- Fixed half of a prosthetic wrist that turns and locks. z = 0 is its hand-side face.
- Forearm: 44.2 mm bore, ending at z = -4, about 50 mm outside. Three radial M3 screws at z = -14. A 5 mm round notch in its end, 1.8 deep, lets the cord's housing in.
- Two bearings 10 × 19 × 5, at z = -11 to -6 and -22 to -17, carry the turning half. Its 44 mm face starts at z = 0.3 and has lock holes at 16.5 mm radius.
- Lock pin: 3 mm with a 5 mm collar, 3 mm stroke. A 12 mm spring behind it rests on an M6 cable adjuster, screwed in from the back.
- A 1.6 mm cord arrives in a housing with a 4 mm ferrule, and runs round a 12 mm drum just above the front bearing.
- Behind the housing lies a return spring, held by a 3 mm stud at 13.3 mm radius.
- A 2 mm stop pin at 19.8 mm radius ends the turn.
- Load: 1 kg, 151 mm ahead of z = 0. 10 a year.

Everything here is set round the bearings' axis, so the housing is turned in 6061. The bearings stand either side of a 6 mm land, 11 mm apart between centres. With 1 kg on the hook the front one carries about 9.81 × 170.5 / 11 = 152 N, which is light for this size.

A 44 mm spigot, 22 long, goes into the forearm, and a 50 mm rim closes its end. In front a 21 mm recess gives the cord room round the drum. The cord comes in along a 2.4 mm way that just touches the drum, through a seat in the rim where its ferrule bears.

The lock pin runs parallel to the axis in one stepped hole: M6 thread, 5 mm for spring and collar, then 3 mm over the last 6 mm, which guides the pin where it takes the side load. Two curved pockets, 15 deep from the back, save weight where nothing else passes.

The part in build123d (millimetres):

```python
"""Wrist housing."""

import math
from build123d import *

RIGHT, LEFT = -1, 1
FOREARM = {RIGHT: 227, LEFT: 250}  # elbow axis to wrist face
PITCH = {2: 0.4, 2.5: 0.45, 3: 0.5, 4: 0.7, 5: 0.8, 6: 1, 8: 1.25}
DRILL_POINT = 0.3  # a 118 degree point, per diameter
BREAK = 0.3  # edge break and lead-in
SEAT = 0.006  # the bearings' bore is N7: so much tight
FERRULE_D = 4
FERRULE_L = 4
FERRULE_SEAT = (FERRULE_D + 0.1, FERRULE_L)  # the ferrule of the cord's housing bears on its floor
FOREARM_ROWS = {LEFT: [(0, -33.5, 33.5, -23.5, 17, 3.2), (52, -33, 33, -32, 11, 3.2), (90, -30.5, 30.5, -35, 10.5, 3), (130, -27.5, 27.5, -36, 10, 2.6), (180, -24.5, 24.5, -36, 9.5, 2.1),
                       (220, -23, 23, -35.5, 9.5, 2), (250, -22.5, 22.5, -35.5, 9.5, 2)],
                RIGHT: [(16, -31.5, 31.5, -27, 19, 3), (62, -31.5, 31.5, -31, 19, 2.9), (110, -29.5, 29.5, -32, 20, 2.3), (170, -26.5, 26.5, -29, 23, 2), (205, -25.2, 25.2, -25.5, 25, 2), (223, -25, 25, -25, 25, 2)]}
WRIST_D, WRIST_SPIGOT_D, WRIST_BACK, WRIST_BEARING, WRIST_BEARING_TOP, WRIST_BEARING_SPAN = 50, 44, -26, (10, 19, 5), -6, 11
WRIST_UNIT_SCREW_Z, WRIST_UNIT_SCREW_ANGLES = -14, (60, 180, 300)
SPIRAL_W = 8
SPIRAL_T = 0.4
SPIRAL_R = 11.5
SPIRAL_END = -30
SPIRAL_STUD = (3, 16)
CORD_DRUM = (12, 11, 6)
CORD_ROOM_D = 21
CORD_FLOOR = -4.8
CORD_WAY_D = 2.4
CORD_IN = (355, -3.3, 0)
CORD_SEAT = 18
INDEX_R = 16.5
INDEX_D = 3
INDEX_COLLAR_D = 5
INDEX_SPRING = (4.5, 12)
ADJUSTER_IN = 5
ROTATION_STOP_R = 19.8
ADD = Mode.ADD
CUT = Mode.SUBTRACT


def facing(origin, way, x=None):
    """A plane at origin that looks along way."""
    return Plane(origin, z_dir=way) if x is None else Plane(origin, x_dir=x, z_dir=way)


def level(z, up=1):
    """The plane at height z; looking down, its y is reversed."""
    return Plane((0, 0, z), x_dir=(1, 0, 0), z_dir=(0, 0, up))


def polar(r, angle):
    return r * math.cos(math.radians(angle)), r * math.sin(math.radians(angle))


def path(corners, closed=True):
    """Edges through corners (x, y); a third number rounds that corner, a negative one chamfers it."""
    points, stops = [Vector(c[0], c[1]) for c in corners], []
    for k, (c, p) in enumerate(zip(corners, points)):
        size = c[2] if len(c) > 2 else 0
        if not size:
            stops.append((p, None, p))
            continue
        back, on = (points[k - 1] - p).normalized(), (points[(k + 1) % len(points)] - p).normalized()
        half = math.acos(back.dot(on)) / 2
        leg = size / math.tan(half) if size > 0 else -size
        stops.append((p + back * leg, p + (back + on).normalized() * (size / math.sin(half) - size) if size > 0 else None, p + on * leg))
    edges = []
    for k, (a, mid, b) in enumerate(stops):
        if (a - b).length > 1e-6:
            edges.append(Edge.make_three_point_arc(a, mid, b) if mid is not None else Edge.make_line(a, b))
        to = stops[(k + 1) % len(stops)][0]
        if (closed or k < len(stops) - 1) and (to - b).length > 1e-6:
            edges.append(Edge.make_line(b, to))
    return edges


def outline(corners):
    face = Face(Wire(path(corners)))
    return face if face.normal_at().Z > 0 else -face


def disc(d, x=0, y=0):
    return Face(Wire.make_circle(d / 2, Plane((x, y, 0))))


def arc_slot(r, first, last, width):
    """A round-ended slot on a circle of radius r, between two angles."""
    at, half, mid = lambda radius, angle: Vector(*polar(radius, angle)), width / 2, (first + last) / 2
    return Face(Wire([Edge.make_three_point_arc(at(r + half, first), at(r + half, mid), at(r + half, last)),
                      Edge.make_three_point_arc(at(r + half, last), at(r, last) + at(half, last + 90), at(r - half, last)),
                      Edge.make_three_point_arc(at(r - half, last), at(r - half, mid), at(r - half, first)),
                      Edge.make_three_point_arc(at(r - half, first), at(r, first) + at(half, first - 90), at(r + half, first))]))


def prism(faces, plane, depth, mode=ADD):
    """Extrudes a sketch, or several, from plane."""
    for face in faces if isinstance(faces, list) else [faces]:
        extrude(plane * face, amount=abs(depth), dir=plane.z_dir * math.copysign(1, depth), mode=mode)


def layer(faces, low, high, mode=ADD):
    prism(faces, level(low), high - low, mode)


def lathe_section(profile):
    """The half section of a profile given as (diameter, z) corners."""
    return outline([(c[0] / 2, *c[1:]) for c in profile])


def turned(profile, plane=Plane.XY, mode=ADD):
    """Revolves a profile of (diameter, z) corners about the plane's z."""
    revolve(plane * (Plane.XZ * lathe_section(profile)), Axis(plane.origin, plane.z_dir), mode=mode)


def holes(plane, spots, profile):
    """Cuts the same hole, given as (diameter, depth) corners from its mouth down, at each spot of a face."""
    shape = [(0, -profile[0][1]), *((d, -depth) for d, depth in profile)] + [(0, -profile[-1][1])] * bool(profile[-1][0])
    one = Solid.revolve(Plane.XZ * lathe_section(shape), 360, Axis.Z)
    add([one.moved(plane.location * Location((x, y, 0))) for x, y in spots], mode=CUT)


def drilled(plane, spots, d, depth, blind=False):
    holes(plane, spots, [(d, 0), (d, depth)] + [(0, depth + DRILL_POINT * d)] * blind)


def tapped(plane, spots, m, depth):
    """Blind threads; the tap drill goes 1.6 pitches further."""
    core, floor = m - PITCH[m], depth + 1.6 * PITCH[m]
    holes(plane, spots, [(m, 0), (m, depth), (core, depth), (core, floor), (0, floor + DRILL_POINT * core)])


def radial_face(r, angle, z):
    return facing((*polar(r, angle), z), (*polar(1, angle), 0), (0, 0, 1))


RIGHT_SHELL_END = FOREARM_ROWS[RIGHT][-1][0]
WRIST_RIM = RIGHT_SHELL_END - FOREARM[RIGHT]
WRIST_BEARING_AT = [WRIST_BEARING_TOP - WRIST_BEARING[2] - k * WRIST_BEARING_SPAN for k in range(2)]
WRIST_LAND = WRIST_BEARING_AT[0], WRIST_BEARING_AT[1] + WRIST_BEARING[2]  # between the two outer rings
SPIRAL_FOOT = WRIST_BACK - 0.5 - SPIRAL_W
SPIRAL_KEPT = SPIRAL_FOOT - 0.2  # the stud's head keeps the spring here
INDEX_SEAT = WRIST_BACK + ADJUSTER_IN
INDEX_COLLAR = INDEX_SEAT + INDEX_SPRING[1]
INDEX_AT, ROTATION_STOP_AT = (INDEX_R, 0), (-ROTATION_STOP_R, 0)
WRIST_HOUSING_PROFILE = [(WRIST_BEARING[1] - SEAT, WRIST_BACK, -0.5), (WRIST_SPIGOT_D, WRIST_BACK, -0.8), (WRIST_SPIGOT_D, WRIST_RIM), (WRIST_D, WRIST_RIM), (WRIST_D, 0, 1), (CORD_ROOM_D, 0), (CORD_ROOM_D, CORD_FLOOR),
                         (WRIST_BEARING[1] - SEAT, CORD_FLOOR, -BREAK), (WRIST_BEARING[1] - SEAT, WRIST_LAND[0]), (WRIST_BEARING[1] - 2.5, WRIST_LAND[0]), (WRIST_BEARING[1] - 2.5, WRIST_LAND[1]), (WRIST_BEARING[1] - SEAT, WRIST_LAND[1])]
SPIRAL_EYE_BORE = SPIRAL_STUD[0] + 0.1
SPIRAL_EYE = polar(SPIRAL_R + (SPIRAL_EYE_BORE + SPIRAL_T) / 2, SPIRAL_END)


def cord_way(angle, z, rise, onward):
    """From the drum outward along z; onward is 1 the way the cord runs to the hook, and -1 against it."""
    level_part, up = polar(1, rise)
    return facing((*polar((CORD_DRUM[0] + CORD_WAY_D) / 2, angle), z), (*polar(level_part, angle - 90 * onward), up), (*polar(1, angle), 0))


WAY_IN = cord_way(*CORD_IN, -1)

with BuildPart() as housing:
    turned(WRIST_HOUSING_PROFILE)
    holes(level(WRIST_BACK, -1), [INDEX_AT], [(6, 0), (6, ADJUSTER_IN + 0.5), (INDEX_COLLAR_D, ADJUSTER_IN + 0.5), (INDEX_COLLAR_D, INDEX_COLLAR + 3 - WRIST_BACK), (INDEX_D, INDEX_COLLAR + 3 - WRIST_BACK), (INDEX_D, -WRIST_BACK)])
    drilled(level(0), [ROTATION_STOP_AT], 2, 7, blind=True)
    drilled(level(WRIST_BACK, -1), [(SPIRAL_EYE[0], -SPIRAL_EYE[1])], SPIRAL_STUD[0], SPIRAL_KEPT + SPIRAL_STUD[1] + 0.7 - WRIST_BACK, blind=True)
    prism(disc(CORD_WAY_D), WAY_IN, WRIST_D / 2, CUT)
    drilled(WAY_IN.offset(WRIST_D / 2), [(0, 0)], FERRULE_SEAT[0], WRIST_D / 2 - CORD_SEAT, blind=True)
    layer([arc_slot(INDEX_R - 0.5, a, a + 64, 8.2) for a in (88, 208)], WRIST_BACK, WRIST_BACK + 15, CUT)  # lightening pockets
    for angle in WRIST_UNIT_SCREW_ANGLES:
        tapped(radial_face(WRIST_SPIGOT_D / 2, angle, WRIST_UNIT_SCREW_Z), [(0, 0)], 3, 6)

result = housing.part
```
